- Centre piece of a three-armed floor frame. It spaces the inner ends of the arms and takes their push.
- Arms: 60 mm wide and 40 mm high, at 120 degrees. Each end is cut to a point with two faces at 30 degrees to square. These faces lie 7.5 mm from the lines that halve the angles between the arms. The tip is blunted 10.5 mm from the centre.
- Underneath: a flat plate with three 5.5 mm holes on a 26 mm radius, midway between the arms.
- Outside, between neighbouring arms: a cover strip 40 x 15 mm stands upright 39 mm from the centre, with two 3.4 mm holes 7.6 mm apart across it, at mid-height.
- Load: up to 270 N along one arm, inward.
- Indoor floor level. One per frame, 20 a year.

The arms leave a gap 15 mm wide along each dividing line, so the hub is a star of three ribs, 15 mm thick and 40 mm high. Each rib reaches 39 mm out and ends flush against its cover strip. The mitred arm ends bear on the ribs' flanks; 270 N is little for faces of that size.

It is milled from a 6061 block. The three inner corners have an 8.5 mm radius, so a 16 mm cutter can run the full 40 mm depth. The corners of the arms' blunt tips would touch that radius by about 0.1 mm, so their edges must be broken at fitting.

Three M5 threads, 14 mm deep, take the plate's screws from below. Each rib end has two M3 threads, 7 mm deep, for its strip; these are drilled in a jig. The hub is tumbled and anodised black.

The part in OpenSCAD (millimetres):

```openscad
// Hub.

$fn = 96;

AXES = [0, 120, 240];  // the arms, counterclockwise from +y; the ribs' angles count from +x
PROFILE_T = 40;
HUB_RIB = 15;
HUB_REACH = 39;
HUB_FILLET = 8.5;
HUB_SCREW_R = 26;
RIBS = [for (angle = AXES) angle + 30];
HUB_COVER_SCREW = 3.8;
eps = 0.01;

// A coarse metric thread, up from the origin; it is drilled two pitches deeper.
module tapped(size, pitch, tap_depth, point = 118) {
    d = size - pitch;
    depth = tap_depth + 2 * pitch;
    tip = depth + d / 2 / tan(point / 2);
    rotate_extrude()
        polygon([
            [0, -eps],
            [size / 2, -eps],
            [size / 2, tap_depth],
            [d / 2, tap_depth],
            [d / 2, depth],
            [0, tip]
        ]);
}

module hub_outline() {
    offset(r = -HUB_FILLET)
        offset(delta = HUB_FILLET)
            for (rib = RIBS)
                rotate(rib)
                    translate([0, -HUB_RIB / 2])
                        square([HUB_REACH, HUB_RIB]);
}

module hub() {
    difference() {
        linear_extrude(PROFILE_T)
            hub_outline();

        for (rib = RIBS)
            rotate(rib) {
                translate([HUB_SCREW_R, 0, 0])
                    tapped(5, 0.8, 14);
                for (side = [-1, 1])
                    translate([HUB_REACH, side * HUB_COVER_SCREW, PROFILE_T / 2])
                        rotate([0, -90, 0])
                            tapped(3, 0.5, 7);
            }
    }
}

hub();
```
